- What it does: covers the robot's flank beside a drive unit, and the edge of the top next to it.
- Datum: the frame rail's outer face, at floor level, opposite the drive's middle. Along the side, plus is to the right, seen from outside the robot.
- Neighbours along the side: a door ends at −173.5 mm and an end cover begins at +313.5 mm. Their faces stand 3 mm out from the rail and start 30 mm above the floor; 1 mm strips lie on the rail behind both seams.
- On top: the rail's flange is 248 mm up. A 2 mm lid lies on it and begins 34 mm in from the rail's face.
- M4 threads in the rail: at −161 and +304 mm, each 58 and 227 mm up. In the flange: at −135 and +300 mm, 17 mm in.
- The rail has an opening at its lower edge, to be left free: 210 mm long at 30 mm height, narrowing at 45° up to 82 mm.
- Must come off for service; 120 per year.

Flank and top edge meet at a right angle, so one bend in a laser-cut sheet does it. With 1 mm strips behind it and neighbours 3 mm proud of the rail, the sheet must be 2 mm thick. DC01 bends cleanly and takes powder coating well.

The skin is 485 mm long, which leaves a 1 mm seam at each end. It runs from 30 to 250 mm height, then turns inward over the rail's flange and stops 1 mm short of the lid. The bent edge stiffens the long side and lies level with the lid.

Six M4 screws hold it, four in the flank and two on top. Their holes are 5.2 mm, so the skin can be shifted until both seams look even.

The cut-out at the lower edge repeats the rail's opening, with 10 mm radii in its upper corners.

The part in build123d (millimetres):

```python
"""Side skin, drawn where it sits on the robot: the origin is the robot's centre at floor level, y runs along the side, z is up.

The brief's datum lies at x = 247, y = 505, z = 0.
"""

import functools
from build123d import *

WIDTH = 500
SKIRT = 30
BODY_TOP = 250
STATION = 505  # drive units, from the centre
FLANK = WIDTH / 2
SKIN, SEAM, SKIN_HOLE = 2, 1, 5.2  # the holes let each skin be set true on its M4 screws
DOOR_Y, COVER_Y = 332, 818  # upright seams
SKIN_FLANGE = 36
NOTCH_LONG, NOTCH_HIGH, NOTCH_R = 210, 52, 10  # skirt cut-outs, with ends at 45 degrees
SCREW_ROWS = (58, 227)
SKIN_HOLES = [(y, z) for y in (344, 809) for z in SCREW_ROWS]
SKIN_TOP_HOLES = [(230, 370), (230, 805)]
BELOW = (Align.CENTER, Align.CENTER, Align.MAX)


def top(z):
    return Plane.XY.offset(z)


def front(y):
    return Plane.XZ.offset(y)


def side(x):
    return Plane.YZ.offset(x)


def on(face, points):
    return [face.location * Pos(*point) for point in points]


def holes(face, points, d, depth):
    """Plain holes into a face of the part that is being built."""
    with Locations(*on(face, points)):
        Cylinder(d / 2, depth, align=BELOW, mode=Mode.SUBTRACT)


def bent_section(plane, path, thickness, radius):
    """The section of a sheet bent at right angles; path runs along the middle of the sheet, radius is the inside one."""
    with BuildSketch(plane) as section:
        with BuildLine():
            FilletPolyline(*path, radius=radius + thickness / 2)
        trace(line_width=thickness)
    return section.sketch


def skirt_notch(plane, stations):
    with BuildSketch(plane) as notch:
        with Locations(*[(y, SKIRT + NOTCH_HIGH) for y in stations]):
            Trapezoid(NOTCH_LONG + 2 * SKIRT, NOTCH_HIGH + SKIRT, 45, align=(Align.CENTER, Align.MAX))
        fillet(notch.vertices().group_by(Axis.Y)[-1], NOTCH_R)
    return notch.sketch


SKIN_PATH = [(FLANK - SKIN / 2, SKIRT), (FLANK - SKIN / 2, BODY_TOP - SKIN / 2), (FLANK - SKIN_FLANGE, BODY_TOP - SKIN / 2)]


@functools.cache
def make_side_skin():
    with BuildPart() as skin:
        extrude(bent_section(front(-DOOR_Y - SEAM / 2), SKIN_PATH, SKIN, SKIN), COVER_Y - DOOR_Y - SEAM, dir=(0, 1, 0))
        extrude(skirt_notch(side(FLANK), [STATION]), -SKIN, mode=Mode.SUBTRACT)
        holes(side(FLANK), SKIN_HOLES, SKIN_HOLE, SKIN)
        holes(top(BODY_TOP), SKIN_TOP_HOLES, SKIN_HOLE, SKIN)
    return skin.part


result = make_side_skin()
```
